On a plate-loaded exercise lever, 1470 N of plates hang 216 mm outboard of the lever's middle and twist it with 320 Nm. The brace leads this twist from the lever's side to a second point on its axle. Measure from the axle, along the lever. A 50 mm square stub sits on the axle with its middle line 100 mm outboard of the lever's, parallel to it, and reaches to about 110 mm, where its open end is cut to suit the brace. A 6 mm hole in the stub lets the air out of both tubes. The lever's flat outer face lies 25 mm outboard of its middle line. Plates sweep past that face from 335 mm on, so the brace must land before that. The load comes with every pull; 600 braces a year.

If the lever's own joint took no twist, the stub would carry 320 / 0.10 = 3.2 kN. That force acts about 0.21 m from where the brace lands, so the brace sees up to 680 Nm. Square tube 50 × 50 × 2 in S235 matches the stub and bears this at about 120 MPa, half of yield. The real share is smaller.

I run it at 40° to the lever. It then lands around 199 mm from the axle, and its footprint ends near 238 mm, well short of the plates. Both ends are plane saw cuts: 20° where it mitres with the stub, 50° against the lever. The piece is 117 mm long on its middle line. It is welded all round and powder coated with the lever.

The part in OpenSCAD (millimetres):

```openscad
// Brace. The origin is the knee: the brace's middle line at its mitre with the stub,
// 110 mm from the axle. Z runs along the brace to the lever.

$fn = 96;

NARROW = 50;  // frame tube
CORNER = 5;
THIN_WALL = 2;
HALF = NARROW / 2;
BRACE_OUT = 100;
BRACE_ANGLE = 40;

// Length along the centreline, from the knee to the side of the lever
length = (BRACE_OUT - HALF) / sin(BRACE_ANGLE);
knee_rise = NARROW * tan(BRACE_ANGLE / 2);
lever_rise = NARROW * tan(90 - BRACE_ANGLE);

module rounded_square(size, r) {
    offset(r = r)
        square(size - 2 * r, center = true);
}

// Square tube, long enough for both mitres
module tube() {
    translate([0, 0, -HALF])
        linear_extrude(height = length + 3 * HALF)
            difference() {
                rounded_square(NARROW, CORNER);
                rounded_square(NARROW - 2 * THIN_WALL, CORNER - THIN_WALL);
            }
}

// Side view between the mitred ends, wider than the tube
module mitres() {
    rotate([90, 0, 90])
        linear_extrude(height = 2 * NARROW, center = true)
            polygon([
                [-NARROW, -knee_rise],
                [NARROW, knee_rise],
                [NARROW, length - lever_rise],
                [-NARROW, length + lever_rise],
            ]);
}

intersection() {
    tube();
    mitres();
}
```
